The front axle of a hull crawler rolls 10° each way on a fixed, hollow aluminium pin of 84 mm diameter, and this bearing sits between that pin and the axle's 12 mm aluminium plate, which is bored to 88 mm. The pin ends in a flange of 96 mm diameter whose face stands 2.3 mm from the plate, and the heads of two stop screws on the plate begin 50.5 mm from the axis. Behind the plate, an acetal thrust ring 3 mm thick and 96 mm across parts it from the hull crawler's box; the 2.3 mm are measured with the plate against that ring. When the robot skids round, a moment of up to 330 N·m tries to tip the plate on the pin; the joint is flooded with sea water, gets no grease, must insulate plate from pin, and 10 robots a year use one each.

The tipping moment decides the shape. A plain sleeve 12 mm long would take it on its two edges, so the bush has a wide flange that bears against the pin's flange on one side of the axis, while on the other side the plate's back bears against the thrust ring. Over the contact from 85 to 96 mm diameter, 330 N·m makes about 10 MPa at the rim, which acetal stands at this slow swing.

The flange is 100 mm across, just inside the stop screws' heads, and 2 mm thick, which leaves 0.3 mm of end play. The body is 88.09 mm for a light press and 11.8 mm long, so it cannot stand out behind the plate. The bore is 84.35 mm: pressing closes it a little, and a polymer ring of this size needs running clearance.

It is turned from acetal tube, because boring out solid rod of 100 mm would waste most of it.

The part in CadQuery (millimetres):

```python
"""Roll bush."""

import cadquery as cq

PRESS = 0.09
LEAD = 0.5
ARCH_T = 12
ROLL_D = 84
ROLL_BUSH_D = 88
ROLL_BUSH_FLANGE_D = 100
ROLL_BUSH_T = 2

bore = ROLL_D + 0.35
d = ROLL_BUSH_D
length = ARCH_T - 0.2
flange_d = ROLL_BUSH_FLANGE_D
flange_t = ROLL_BUSH_T

bore_r = bore / 2
body_r = (d + PRESS) / 2

# Half section of (radius, z) corners, revolved about z
bush = (
    cq.Workplane("XZ")
    .polyline([
        (bore_r, -length + 0.3),
        (bore_r + 0.3, -length),
        (body_r - LEAD, -length),
        (body_r, -length + LEAD),
        (body_r, 0),
        (flange_d / 2, 0),
        (flange_d / 2, flange_t),
        (bore_r + LEAD, flange_t),
        (bore_r, flange_t - LEAD),
    ])
    .close()
    .revolve(360, (0, 0, 0), (0, 1, 0))
)

result = bush
```
